This is the lining between a wearer's hand and the stiff shell of a finger prosthesis, made to each hand's scan, 150 a year. Datum is the wrist hinge's axis on the shell.

The shell's inside is closed 64.5 mm ahead of it and open at a rim 10 mm behind it. It is 83 mm across at the palm and 63 mm at the rim, with a 2.5 mm wall that is 5 mm thick over the back of the hand and thins to 2.5 mm again at the rim. The shell is cut away under the heel of the hand from about 12 mm ahead of the axis, so there the lining alone must hold. The thumb leaves through the shell 66 mm ahead and 41 mm to one side, and needs its corner free.

An 18 mm wide, 2 mm thick elastic band is fixed to the shell beside the heel. It has 4 mm holes at 7 mm steps and must draw the lining in by up to 14 mm, with about 20 N. The hand has to pass the narrow wrist going in. Sweat and soap are daily.

The lining has to give at the heel and keep its shape elsewhere. Printed in PA12 from the scan it needs no tool, and at 1.2 mm the wall flexes. It lies 0.1 mm inside the shell, and a 1.2 mm lip over the shell's rim stops it sliding in.

A dart in the palm, 14 mm wide at the wrist and 5 mm at its round end, leaves exactly the gap that two 7 mm steps of the band close. A 2.5 mm slit across the palm, 14.5 mm ahead of the axis, meets it. Together they free the heel as a flap, which gives way to the hand and is then drawn round it.

The band hooks on a printed button with a 3.9 mm neck and a 7 mm head, 2.2 mm clear underneath for the band. Its 11 mm foot spreads the pull into the thin wall. The thumb's corner is cut away with a 20 mm radius.

CAD program (build123d, mm):

```python
"""Inner socket."""

import functools
import math
from bisect import bisect
from itertools import accumulate
from build123d import *

SHELL_WALL, LINER_WALL, LINER_GAP, LIP_T, LIP_INSET = 2.5, 1.2, 0.1, 1.2, 1.4
SOCKET_ROWS = [
    (-78, 0.1, -38.5, 41.5, -0.5, 23.5, -21, -24, 9, 8, 0, 4.5, 2.1, 5, 4),
    (-77, 0.1, -40.3, 43.2, -3, 24.8, -21, -27, 7.5, 8, 0.8, 4.5, 2.05, 4.6, 3.8),
    (-73, 0.09, -42, 44.2, -9.5, 25.4, -20, -30, 4.5, 8, 5.5, 4.1, 2.05, 3.2, 3.3),
    (-64, 0.05, -44, 44, -16.3, 26.4, -15, -29, 0, 6.5, 6.5, 3.4, 2, 2.3, 3),
    (-48, 0, -44.5, 42.5, -20.3, 28.3, -7, -25, -3.5, 4, 3.5, 2.8, 2.1, 2.1, 2.5),
    (-30, 0, -41, 39, -23.5, 29.8, -1, -20, -7.5, 2, 1, 2.5, 2.3, 2.1, 2.4),
    (-10, 0, -35.4, 34.7, -29, 30.1, 2, -16, -11, 0, 0, 2.3, 2.4, 2.2, 2.5),
    (10, 0, -34.6, 33.3, -36.5, 29.9, 2, -14, -15, -2, 0, 2.2, 2.4, 2.2, 2.8),
]
HOLLOW_Y, HOLLOW_W = -1, 20
SOCKET_RIM = SOCKET_ROWS[-1][0]
LINER_RIM = SOCKET_RIM + LINER_GAP + LIP_T
ROOM_END, ROOM_END_R, ROOM_ROOF = -64.5, 14, 2.5  # ROOM_ROOF: the shell's wall is that much thicker over the back of the hand
LINER_THUMB, LINER_THUMB_R = (-47.5, -17), 20  # x, y of the corner that the liner leaves to the thumb
HEEL_CUT = [(-12, -45), (-11, -25), (SOCKET_RIM + 3, -19), (SOCKET_RIM + 3, -45)]  # x, z: the shell leaves the heel to the liner
BAND_AT, BAND_ROLL, BAND_PITCH, BAND_YAW, BAND_R = (-0.3, 21.1, -24.5), 28, 16, -6, 40  # the watch-style band lies across the heel
BAND_W = 18
BAND_T = 2
BAND_SPAN = 28
BAND_STEP = 7
BUTTON_NECK_D, BUTTON_HEAD_T, BUTTON_FOOT_D, BUTTON_FOOT_H = 3.9, 1.2, 11, 3.5  # its other end goes over a button on the liner
DART_W, DART_L, DART_END_D = 2 * BAND_STEP, 45, 5  # the gap in the liner that the band draws shut
FLAP_X, FLAP_ROOT_Y, FLAP_SLIT_W = -14.5, -22, 2.5  # a slit from there across the palm, under the shell's edge, frees the liner's heel
STUD_L = 2.2
STUD_HEAD_D = 7
BAND = Pos(BAND_AT) * Rot(0, BAND_PITCH, 0) * Rot(180 + BAND_ROLL, 0, 0) * Rot(0, 0, BAND_YAW)  # in the hand; Z out of the palm
TO_NEAR = Rot(90, 0, 0)


def turned(point, angle):
    c, s = math.cos(math.radians(angle)), math.sin(math.radians(angle))
    return point[0] * c - point[1] * s, point[0] * s + point[1] * c


def at(frame, *point):
    return (frame * Pos(*point)).position


def eased(rows, count, sizes):
    """Rows at even steps, on curves through the given ones that never overshoot. sizes: the columns that are lengths."""
    steps = [math.hypot(b[0] - a[0], max(abs(b[i] - a[i]) for i in sizes)) for a, b in zip(rows, rows[1:])]
    rates = [[(v - u) / h for u, v in zip(a, b)] for a, b, h in zip(rows, rows[1:], steps)]
    slopes = [rates[0], *([2 * p * q / (p + q) if p * q > 0 else 0 for p, q in zip(a, b)] for a, b in zip(rates, rates[1:])), rates[-1]]
    run, out = [0, *accumulate(steps)], []
    for i in range(count):
        k = min(bisect(run, s := run[-1] * i / (count - 1)), len(steps)) - 1
        t, h = (s - run[k]) / steps[k], steps[k]
        out.append([(1 + 2 * t) * (1 - t) ** 2 * a + t * (1 - t) ** 2 * h * p + t * t * (3 - 2 * t) * b + t * t * (t - 1) * h * q
                    for a, b, p, q in zip(rows[k], rows[k + 1], slopes[k], slopes[k + 1])])
    return out


def hand_section(row, count=32):
    """A section of the hand: four quarters of superellipses, each as full as its row says."""
    x, skew, near, far, palm, back, ridge, keel, near_z, far_z, hollow, *full = row
    quarters = [(keel, far_z, far, palm, full[2], -1), (ridge, far_z, far, back, full[1], 1), (ridge, near_z, near, back, full[0], -1), (keel, near_z, near, palm, full[3], 1)]
    fine = []
    for y0, z0, y1, z1, n, way in quarters:
        for k in range(60):
            c, s = turned((1, 0), 1.5 * k if way > 0 else 90 - 1.5 * k)
            r = (abs(c) ** n + abs(s) ** n) ** (-1 / n)
            y = y0 + (y1 - y0) * c * r
            dent = hollow * s * r * math.exp(-((y - HOLLOW_Y) / HOLLOW_W) ** 2) * (z1 < z0)
            fine.append(Vector(x + skew * y, y, z0 + (z1 - z0) * s * r + dent))
    fine.append(fine[0])
    run = [0, *accumulate((b - a).length for a, b in zip(fine, fine[1:]))]
    spots = [(bisect(run, s := run[-1] * k / count) - 1, s) for k in range(count)]
    points = [fine[i] + (fine[i + 1] - fine[i]) * ((s - run[i]) / (run[i + 1] - run[i])) for i, s in spots]
    return Wire([Edge.make_spline(points, periodic=True, parameters=list(range(count + 1)))])


def hand_body(rows):
    return Solid.make_loft([hand_section(row) for row in eased(rows, 24, (2, 3, 4, 5))])


def inset(row, x, depth, roof=0):
    """That row moved to x, square to X, and drawn in all round; its back by roof more."""
    return (x, 0, row[2] + depth, row[3] - depth, row[4] + depth, row[5] - depth - roof, *row[6:])


@functools.cache
def hand_room(depth, to):
    """The hand's shape that far under the shell's skin, round at the stump's end and open at x = to."""
    radius, end, rounding = ROOM_END_R - depth, ROOM_END + depth - SHELL_WALL, [turned((1, 0), a) for a in (35, 55, 80)]
    nose = [inset(SOCKET_ROWS[3], end + radius * (rounding[0][0] - c), depth + radius * (1 - s), ROOM_ROOF) for c, s in rounding]
    middle = [inset(row, row[0], depth, roof) for row, roof in zip(SOCKET_ROWS[4:-1], (ROOM_ROOF, ROOM_ROOF, ROOM_ROOF / 2))]
    return hand_body([*nose, *middle, inset(SOCKET_ROWS[-1], to, depth)])


def rod(a, b, d):
    a, b = Vector(a), Vector(b)
    return Solid.make_cylinder(d / 2, (b - a).length, Plane(a, z_dir=b - a))


def rounded_outline(corners):
    """A closed outline through (x, y, radius)."""
    with BuildSketch() as outline:
        with BuildLine():
            Polyline([c[:2] for c in corners], close=True)
        make_face()
        for x, y, radius in corners:
            if radius:
                fillet(outline.vertices().sort_by_distance((x, y, 0))[0], radius)
    return outline.sketch


def heel_opening():
    with BuildPart() as opening:
        with BuildSketch(Plane.XZ):
            add(rounded_outline([(*p, 6 * (k == 1)) for k, p in enumerate(HEEL_CUT)][::-1]))
        extrude(amount=50, both=True)
    return opening.part


def on_band(along):
    """A place on the band's seat, that far along the band's middle layer."""
    return Pos(0, 0, -BAND_R) * Rot(-math.degrees(along / (BAND_R + BAND_T / 2)), 0, 0) * Pos(0, 0, BAND_R)


BAND_SEAT, BUTTON = (BAND * on_band(along) for along in (-BAND_SPAN / 2, BAND_SPAN / 2))  # in the hand; Z out of the palm


def under_band():
    return rod(at(BAND, -BAND_W, 0, -BAND_R - 0.02), at(BAND, BAND_W, 0, -BAND_R - 0.02), 2 * BAND_R)


def button():
    """A mushroom on a pad, which spreads the band's pull into the liner's thin wall."""
    with BuildPart() as stud:
        with Locations(BUTTON):
            Cylinder(BUTTON_FOOT_D / 2, BUTTON_FOOT_H, align=(Align.CENTER, Align.CENTER, Align.MAX))
        add(under_band(), mode=Mode.INTERSECT)
        with BuildSketch(Plane(BUTTON * TO_NEAR)) as half:
            Polygon((0, -1), (BUTTON_NECK_D / 2, -1), (BUTTON_NECK_D / 2, STUD_L), (STUD_HEAD_D / 2, STUD_L),
                    (STUD_HEAD_D / 2, STUD_L + BUTTON_HEAD_T), (0, STUD_L + BUTTON_HEAD_T), align=None)
            fillet(half.vertices().sort_by_distance((STUD_HEAD_D, STUD_HEAD_D, 0))[0], 0.9)
        revolve(axis=Axis(BUTTON))
    return stud.part


def dart():
    """A wedge and a slit out of the liner's palm. They free the heel as a flap, which gives way to the hand going in and is then drawn round it."""
    with BuildPart() as wedge:
        with BuildSketch(Plane(BAND).offset(6)):
            with Locations((-DART_L, 0)):
                Circle(DART_END_D / 2)
            Polygon((-DART_L, DART_END_D / 2), (-DART_L, -DART_END_D / 2), (-BAND_W / 2, -DART_W / 2), (BAND_W, -DART_W / 2), (BAND_W, DART_W / 2), (-BAND_W / 2, DART_W / 2), align=None)
        extrude(amount=-20)
        with BuildSketch(Plane.XY.offset(-12)):
            SlotCenterPoint((FLAP_X, (FLAP_ROOT_Y + BAND_AT[1]) / 2), (FLAP_X, FLAP_ROOT_Y), FLAP_SLIT_W)
        extrude(amount=-25)
    return wedge.part


with BuildPart() as part:
    add(hand_room(SHELL_WALL + LINER_GAP, LINER_RIM))
    with BuildPart():  # lip over the shell's rim
        extrude(Face(hand_section(inset(SOCKET_ROWS[-1], LINER_RIM - LIP_T, LIP_INSET))), LIP_T, dir=(1, 0, 0))
        add(heel_opening(), mode=Mode.SUBTRACT)
    add(button())
    add(hand_room(SHELL_WALL + LINER_GAP + LINER_WALL, LINER_RIM + 0.5), mode=Mode.SUBTRACT)
    add(dart(), mode=Mode.SUBTRACT)
    with BuildSketch():  # the corner that is left to the thumb
        with Locations(LINER_THUMB):
            RectangleRounded(3 * LINER_THUMB_R, 3 * LINER_THUMB_R, LINER_THUMB_R, align=Align.MAX)
    extrude(amount=40, both=True, mode=Mode.SUBTRACT)

result = part.part
```
